- Sloping edge of a vehicle's lift-off roof, left and right; 40 a year.
- Datum: the body's centre line and the top of its frame. The body is 2,350 mm long.
- A flat 2 mm roof sheet rests on the frame and ends 580 mm from the centre line. This part is welded to its edge.
- The frame's corner slopes from 600 mm out at the top to 750 mm out, 150 mm down.
- Side panels have their outer face at 752 mm and end 205 mm below the top. Rain must run off outside them.
- The roof is lifted off for service and mustn't scrape the panels' paint.
- Stock sheet is 1,250 × 2,500 mm.

A roof in one piece would need a blank about 1.78 m wide, and the sheet is 1.25 m. Hence a separate side, joined on the flat, where the butt weld can be ground flush. The first bend lies 22 mm outside the seam, clear of the grinding.

Two 45° bends follow the frame's corner about 1.4 mm off it and end in a vertical skirt. The skirt hangs 4 mm outside the panel and laps 20 mm below its top edge, so rain drips outside and the roof lifts away without rubbing.

It is 2 mm DC01, which folds cleanly and matches the roof sheet for welding. The blank is about 311 mm wide and 2,350 mm long, laser-cut, folded, and powder-coated once the roof is welded.

CAD program (FreeCAD, mm):

```python
"""Roof side."""

import math

import FreeCAD as App
import Part
from FreeCAD import Vector

Z = Vector(0, 0, 1)
HALF, LENGTH, SHOULDER = 750, 2350, 150
TOP = 1790
SKIN = 2
ROOF_EDGE = 1565
ROOF_SEAM = SHOULDER + 20  # top and sides come from 1250 x 2500 sheets, butt-welded and ground flush
SKIRT_ROOM = 4  # the roof's skirts stand clear of the panels


def outline(*corners):
    """A closed outline in the XZ plane through (x, z), or (x, z, radius) where the corner is round."""
    points = [Vector(c[0], 0, c[1]) for c in corners]
    bends = []
    for i, (c, p) in enumerate(zip(corners, points)):
        if len(c) == 2:
            bends.append((p, p, p))
            continue
        back = (points[i - 1] - p).normalize()
        ahead = (points[(i + 1) % len(points)] - p).normalize()
        angle = back.getAngle(ahead) / 2
        reach = c[2] / math.tan(angle)
        middle = p + (back + ahead).normalize() * (c[2] / math.sin(angle) - c[2])
        bends.append((p + back * reach, middle, p + ahead * reach))
    edges = []
    for c, bend, following in zip(corners, bends, bends[1:] + bends[:1]):
        if len(c) > 2:
            edges.append(Part.Arc(*bend).toShape())
        edges.append(Part.LineSegment(bend[2], following[0]).toShape())
    return Part.Face(Part.Wire(edges))


def folded(points, thickness, radius):
    """The section of a folded sheet: one face follows the points, and the metal lies to their left."""
    points = [Vector(*p, 0) for p in points]
    ways = [(b - a).normalize() for a, b in zip(points, points[1:])]
    near, far = [], []
    for p, a, b in zip(points, ways[:1] + ways, ways + ways[-1:]):
        turn, q = a.cross(b).z, p + Z.cross(a + b) * (thickness / (1 + a.dot(b)))
        radii = [(), ()] if abs(turn) < 1e-6 else [(radius + thickness,), (radius,)][::1 if turn > 0 else -1]
        near.append((p.x, p.y, *radii[0]))
        far.append((q.x, q.y, *radii[1]))
    return outline(*near, *far[::-1])


half, drop = HALF + SKIN + SKIRT_ROOM, SHOULDER + SKIRT_ROOM  # its skirt laps over the side panel
section = folded([(HALF - ROOF_SEAM, 0), (half - drop, 0), (half, -drop), (half, ROOF_EDGE - TOP)], SKIN, 2 * SKIN)
section.translate(Vector(0, -LENGTH / 2, 0))

result = section.extrude(Vector(0, LENGTH, 0))
Part.show(result)
```
